A front castor of our snow broom stands ahead of the hood, and this arm carries it.

Datum: the front M8 bolt that holds the arm up under the hood. A second M8 is 110 mm behind it. The castor's post slides in a vertical tube, 32 mm outside, 158 mm ahead and 25 mm outboard; the tube must pass through the arm and be fixed to it. At 140 mm ahead, the arm leaves the hood through a notch 72 mm wide, centred 25 mm outboard.

Bristles sweep 23 mm below the arm's top face, so keep to 18 mm in height.

Worst load: the wheel meets a kerb and takes 1,250 N rearward on grass, or 1,570 N on dry paving, 395 mm below the arm when the castor is at its lowest setting. Salt and slush all winter. The yearly need is 400, half for each side.

The kerb sets the size: on grass 1,250 N × 0.395 m = 494 N m, which bends the arm flat-wise, where height is scarce. On dry paving it is 1,570 N × 0.395 m = 620 N m. I use 15 mm plate, laser-cut. Just behind the tube it is about 61 mm wide, so 61 × 15² / 6 = 2,290 mm³, which makes 216 MPa on grass and 271 MPa on paving. S235 would yield on paving; S355 holds, with 84 MPa to spare. 12 mm plate has only 1,470 mm³: it would bear the grass at 336 MPa, but paving would take it to 422 MPa, 67 MPa too much for S355, and bend it. 15 mm keeps within the 18 mm of height.

The outline follows the moment: a 36 mm radius round the front bolt, where a hole takes metal away, 30 mm round the tube, and 14 mm at the rear screw, where the moment has run out. It passes the notch in the hood.

The tube goes through a 32.4 mm hole and is welded on both faces, so the two welds act 15 mm apart. A flat arm can be turned over for the other side. Zinc plating covers it after welding.

The part in FreeCAD (millimetres):

```python
"""Castor arm, left side up. About the front bolt, at half the plate's thickness: x points ahead, y outboard."""

import FreeCAD as App
import Part
from FreeCAD import Vector
from math import acos, atan2, cos, hypot, pi, sin

CLEAR = {3: 3.4, 4: 4.5, 5: 5.5, 6: 6.6, 8: 9, 10: 11, 12: 13}
HOOD_FRONT = 1150
HOOP_Y = 160
HOOP_BOLT_X = 1010
FRONT_POST_Y = 185
FRONT_POST_X = HOOD_FRONT + 18
SOCKET_D = 32
ARM_T = 15
ARM_SCREW_X = 900


def wrap(circles):
    """The taut outline round circles (x, y, r) that are listed counter-clockwise; r = 0 is a corner."""
    pairs = list(zip(circles, circles[1:] + circles[:1]))
    normals = [atan2(b[1] - a[1], b[0] - a[0]) - acos((a[2] - b[2]) / hypot(b[0] - a[0], b[1] - a[1])) for a, b in pairs]
    on = lambda c, angle: Vector(c[0] + c[2] * cos(angle), c[1] + c[2] * sin(angle), 0)
    edges = []
    for k, (a, b) in enumerate(pairs):
        if a[2]:
            turn = (normals[k] - normals[k - 1]) % (2 * pi)
            edges.append(Part.Arc(on(a, normals[k - 1]), on(a, normals[k - 1] + turn / 2), on(a, normals[k])).toShape())
        edges.append(Part.LineSegment(on(a, normals[k]), on(b, normals[k])).toShape())
    return Part.Face(Part.Wire(edges))


def plate(shape, t, holes=()):
    """A flat piece about its middle plane, with holes (x, y, d)."""
    part = shape.translated(Vector(0, 0, -t / 2)).extrude(Vector(0, 0, t))
    for x, y, d in holes:
        part = part.cut(Part.makeCylinder(d / 2, t + 2, Vector(x, y, -t / 2 - 1)))
    return part


tail, post_at = (ARM_SCREW_X - HOOP_BOLT_X, 0), (FRONT_POST_X - HOOP_BOLT_X, FRONT_POST_Y - HOOP_Y)
# The outline passes the front bolt's boss on both sides
shape = wrap([(*tail, 14), (0, 0, 36), (*post_at, 30), (0, 0, 36)])

result = plate(shape, ARM_T, [(*tail, CLEAR[8]), (0, 0, CLEAR[8]), (*post_at, SOCKET_D + 0.4)])
Part.show(result)
```
